- Long hollow shaft inside a robot's forearm, from a gear at one end to a reducer's input at the other.
- Overall length 1,139 mm between the shoulders of two steel end pieces. Each end piece has a spigot, 40.54 mm in diameter and 20 mm long, that enters the shaft.
- Peak torque 8 N m, both ways; up to 3,000 rpm.
- Halfway along, a collar with a 44.96 mm bore is shrunk on for a steady bearing.
- A 25 mm shaft turns inside it, held by a rubber-jacketed bush of 40.8 mm that grips the bore.
- The joint with the end pieces must not slip or work loose, and no glue is wanted.
- Quantity: 40 a year.

A precision steel tube, 45 × 2.5 mm, is nearly the finished shaft. The ground outside takes the shrunk collar with 0.04 mm of grip, and the 40 mm bore squeezes the bush by 0.8 mm. Solid bar would leave no room for the inner shaft.

I saw it to length, bore each end true to the ground outside and hone it to 40.5 mm over 22 mm. That gives the spigots 0.04 mm of interference and an entry that is round and true to the axis. Two opposite 3 mm holes, 10 mm from each end, take spring pins through tube and spigot. In single shear a heavy pin holds about 3.2 kN, so a pair at 20 mm radius carries 128 N m, against 8.

At peak torque the tube twists by 8,000 × 1,139/(80,000 × 151,000) = 0.0008 rad. Even without the steady bearing it would whirl only near 5,000 rpm.

The part in build123d (millimetres):

```python
"""J4 tube. z runs along the forearm from the elbow's axis, so the tube's ends lie at z = 345 and 1484."""

import math
from collections import namedtuple
from build123d import *

LEAD = 0.5  # lead-in chamfer
DRILL_POINT = 0.3  # length of a drill's cone, in diameters
TIGHT = 0.04  # interference of a spigot in a drive tube
PITCH = {3: 0.5, 4: 0.7, 5: 0.8, 6: 1, 8: 1.25, 10: 1.5, 12: 1.75, 16: 2, 20: 2.5, 50: 1.5}  # ISO 261
CLEAR = {3: 3.4, 4: 4.5, 5: 5.5, 6: 6.6, 8: 9, 10: 11, 12: 13.5, 16: 17.5, 20: 22}  # ISO 273
PIN_D = 3
SUNK_HEAD = 2.24
SUNK = 0.3
Turned = namedtuple("Turned", "outer inner", defaults=[()])  # (diameter, z) along the outside and along the bore
Holes = namedtuple("Holes", "kind face spots d depth through fine drilled", defaults=[False, None, None])  # kind: drill, tap, ream, flat or countersink; fine: its pitch


def steps(z, *runs):
    """(diameter, z) corners of a stepped shaft or bore that starts at z; each run is a diameter and where it ends."""
    ends = [z, *(end for _, end in runs)]
    return [(d, at) for (d, _), a, b in zip(runs, ends, ends[1:]) for at in (a, b)]


def facing(way, x=0, y=0, z=0):
    """The plane through a point that looks along +X, -X, +Y, -Y, +Z or -Z."""
    normal = [(way[1] == axis) * (1 if way[0] == "+" else -1) for axis in "XYZ"]
    return Plane((x, y, z), (0, 1, 0) if way[1] == "X" else (1, 0, 0), normal)


def radial(plane, d, z, angle):
    """The plane that touches a cylinder about this plane's normal."""
    return Plane(plane.location * Rot(0, 0, angle) * facing("+X", d / 2, 0, z).location)


CENTRE = [(0, 0)]


def pitch_of(holes):
    return holes.fine or PITCH[holes.d]


def radial_holes(kind, size, depth, plane, d, z, angles, through=True):
    return [Holes(kind, radial(plane, d, z, angle), CENTRE, size, depth, through) for angle in angles]


J4_TUBE = (45, 2.5, 345, 1484)
TUBE_HONE, TUBE_SPIGOT = 0.5, 20  # the tubes' ends are honed, pressed onto their spigots and pinned


def tube_seat(tube):
    return tube[0] - 2 * tube[1] + TUBE_HONE


def tube_pins(tube, end, bore=None):
    """Two opposite pin holes at one end (0 or 1) of a drive tube, or those in the spigot with this bore."""
    z = (tube[2] + TUBE_SPIGOT / 2, tube[3] - TUBE_SPIGOT / 2)[end]
    outside, inside = (tube_seat(tube) + TIGHT, bore) if bore else (tube[0], tube_seat(tube))
    return radial_holes("drill", PIN_D, (outside - inside) / 2, Plane.XY, outside, z, (90, 270))


def led_in(shape):
    """The outside and the bore of a turned piece, with a lead-in chamfer on each square outer corner."""
    def broken(line, way):
        line, out = [(line[0][0] - way * 9, line[0][1]), *line, (line[-1][0] - way * 9, line[-1][1])], []
        for (d0, z0), (d, z), (d1, z1) in zip(line, line[1:], line[2:]):
            if way < 0 and d <= 16 and line[0][1] < z < line[-1][1]:  # a drilled way between two seats
                out.append((d, z))
            elif z0 == z and d1 == d and way * (d - d0) > 3 * LEAD:
                out += [(d - 2 * way * LEAD, z), (d, z + LEAD)]
            elif z1 == z and d0 == d and way * (d - d1) > 3 * LEAD:
                out += [(d, z - LEAD), (d - 2 * way * LEAD, z)]
            else:
                out.append((d, z))
        return out
    return Turned(broken(shape.outer, 1), broken(shape.inner, -1) if shape.inner else ())


def half_section(shape, plane=Plane.XY, lead=True):
    """Half the section of a round piece about the plane's normal."""
    outer, inner = led_in(shape) if lead else shape
    inner = inner or [(0, outer[0][1]), (0, outer[-1][1])]
    return Face(Wire.make_polygon([plane.from_local_coords((d / 2, 0, z)) for d, z in (*outer, *inner[::-1])]))


def turn(shape, plane=Plane.XY, mode=Mode.ADD, lead=True):
    revolve(half_section(shape, plane, lead), Axis(plane.origin, plane.z_dir), mode=mode)


def boss(plane, d, z0, z1, draft=0, mode=Mode.ADD):
    """A round boss from z0 to z1 on the plane's normal; d holds at z1, and it widens toward z0 by its draft."""
    turn(Turned([(d + 2 * abs(z1 - z0) * math.tan(math.radians(draft)), z0), (d, z1)]), plane, mode, lead=False)


def drilled_depth(holes):
    """How deep the drill's full diameter goes: past a blind thread or reamed length."""
    past = 3 * pitch_of(holes) if holes.kind == "tap" else 2 * (holes.kind == "ream")
    return holes.drilled or holes.depth + past * (not holes.through)


def sunk_mouth(d):
    return SUNK_HEAD * d + 2 * SUNK


def sink(groups):
    """Cuts groups of holes into the piece in work."""
    for holes in groups.values() if isinstance(groups, dict) else groups:
        line = steps(0.5, (holes.d, -holes.depth - 0.5 * holes.through))
        if holes.kind == "countersink":
            mouth, way_in = sunk_mouth(holes.d), CLEAR[holes.d]
            line = [(mouth + 1, 0.5), *steps((way_in - mouth) / 2, (way_in, line[-1][1]))]
        if holes.kind == "drill" and not holes.through:
            line.append((0, -holes.depth - DRILL_POINT * holes.d))
        if drilled_depth(holes) > holes.depth:
            line += steps(-holes.depth, (holes.d - (pitch_of(holes) if holes.kind == "tap" else 0.2), -drilled_depth(holes)))
        cutter = Solid.revolve(half_section(Turned(line), lead=False), 360, Axis.Z)
        add([holes.face.location * Pos(x, y) * cutter for x, y in holes.spots], mode=Mode.SUBTRACT)


def make_tube(d, wall, z0, z1, holes=()):
    with BuildPart() as tube:
        with BuildSketch(Plane.XY.offset(z0)):
            Circle(d / 2)
            Circle(d / 2 - wall, mode=Mode.SUBTRACT)
        extrude(amount=z1 - z0)
        sink(holes)
    return tube.part


def honed_ends(tube):
    return [(tube[2], tube[2] + TUBE_SPIGOT + 2), (tube[3] - TUBE_SPIGOT - 2, tube[3])]


size = J4_TUBE

with BuildPart() as tube:
    add(make_tube(*size))
    for z0, z1 in honed_ends(size):
        boss(Plane.XY, tube_seat(size), z0, z1, mode=Mode.SUBTRACT)
    sink(tube_pins(size, 0) + tube_pins(size, 1))

result = tube.part
```
